Design the holder for the vision computer of an underwater vehicle, inside its dry hull. One a year; the computer weighs about 70 g.

Datum: the point on the tray's deck below the board's middle.
- Board: 58 mm across, 83 mm along, 1.6 mm thick, with M3 holes at 52 × 76 mm. The tray has matching holes. It wants at least 5 mm of air underneath.
- Sockets 15 mm tall stand along both short edges. Aft, three double USB sockets are all to stay usable. Forward, only the upper ports of two are used, with plugs that begin 7 mm above the board's top. A round power plug, 8 mm thick, enters there 15.5 mm to starboard, 6.5 mm above the board's top.
- Room: a battery strap passes 31.8 mm to starboard. Its buckle overhangs from 31 mm above the deck. Aft stands the holder of the battery's main plug, 48 mm high: its near face is 49 mm aft of the datum, from 7 to 27 mm to port. The aft sockets open toward it 39.5 mm aft of the datum, one in the middle and one 15.5 mm to each side.
- A fan blows from above.

The starboard side is the tight one. From the board's edge at 29 mm to the strap at 31.8 mm there are 2.8 mm. I spend 0.4 mm on play and 2 mm on the wall, which leaves 0.4 mm.

Printed PETG insulates the board and takes this open tray shape without tooling. It prints on its 2 mm floor.

Four bosses lift the board to 9 mm, so 7 mm of air stays below it. One long screw at each corner passes board, boss and deck. The walls rise to 26 mm, just over the sockets at 9 + 1.6 + 15 = 25.6 mm, and stay under the strap's buckle. The top is open for the fan.

The aft wall is cut down to the board's underside, so that it bars no port. The plug holder, in the place that the brief gives it, does bar four: it stands 49 − 39.5 = 9.5 mm behind the port socket, and the blade of a USB plug alone is about 12 mm long. Nothing can be plugged in there once the computer is in place. The middle socket takes plugs up to 14 mm wide past the holder, but USB plugs are 15 to 16 mm wide. So only the starboard socket stays usable there, and the brief wants all three. No shape of the cradle cures that, so I ask the designer of the plug holder and the tray to move the holder 18 mm to port, together with the main plug and the holder's holes in the tray. Its edge then lies 7 + 18 = 25 mm to port. A 16 mm plug in the port socket reaches 15.5 + 8 = 23.5 mm, which leaves 1.5 mm, more than the play of the screws in their holes. The deck is free there, and 29 mm remain between the main plug's end and the side of the hull's mouth, in which the battery's 6.5 mm leads can turn forward. The cradle suits the move: its aft opening reaches 25.4 mm to each side. The forward wall stays 16.5 mm high, 1.1 mm below the upper plugs, with one 12 mm notch down to 9 mm for the power plug.

The part in build123d (millimetres):

```python
"""Computer cradle."""

from build123d import *

CLEAR = {2.2: 2.4, 3: 3.4, 4: 4.5, 5: 5.5}
COMPUTER = (58, 83, 1.6)
COMPUTER_HOLES = (52, 76)
CRADLE_WALL, CRADLE_FLOOR, CRADLE_H, CRADLE_BOSS, CRADLE_PLAY = 2, 2, 26, 9, 0.4
SOCKET = (14, 13, 15)
SOCKET_XS = (-15.5, 0, 15.5)
INLET_X = SOCKET_XS[2]
DC_GRIP_D = 8
UP = (Align.CENTER, Align.CENTER, Align.MIN)
SIDES = (-1, 1)


def four(across, along):
    return [(i * across / 2, j * along / 2) for i in SIDES for j in SIDES]


room = [size + 2 * CRADLE_PLAY for size in COMPUTER[:2]]
with BuildPart() as cradle:
    with BuildSketch():
        RectangleRounded(*[size + 2 * CRADLE_WALL for size in room], 2 + CRADLE_WALL)
    extrude(amount=CRADLE_H)
    with BuildSketch(Plane.XY.offset(CRADLE_FLOOR)):
        RectangleRounded(*room, 2)
    extrude(amount=CRADLE_H, mode=Mode.SUBTRACT)
    with Locations((0, -room[1] / 2, CRADLE_BOSS), (0, room[1] / 2, CRADLE_BOSS + SOCKET[2] / 2)):
        Box(room[0] - 8, 3 * CRADLE_WALL, CRADLE_H, align=UP, mode=Mode.SUBTRACT)  # open before both rows of sockets
    with Locations((INLET_X, room[1] / 2, CRADLE_BOSS)):
        Box(DC_GRIP_D + 2 * CRADLE_WALL, 3 * CRADLE_WALL, CRADLE_H, align=UP, mode=Mode.SUBTRACT)  # and lower, for the DC plug
    with Locations(*four(*COMPUTER_HOLES)):
        Cylinder(4.2, CRADLE_BOSS, align=UP)
        Hole(CLEAR[3] / 2)

result = cradle.part
```
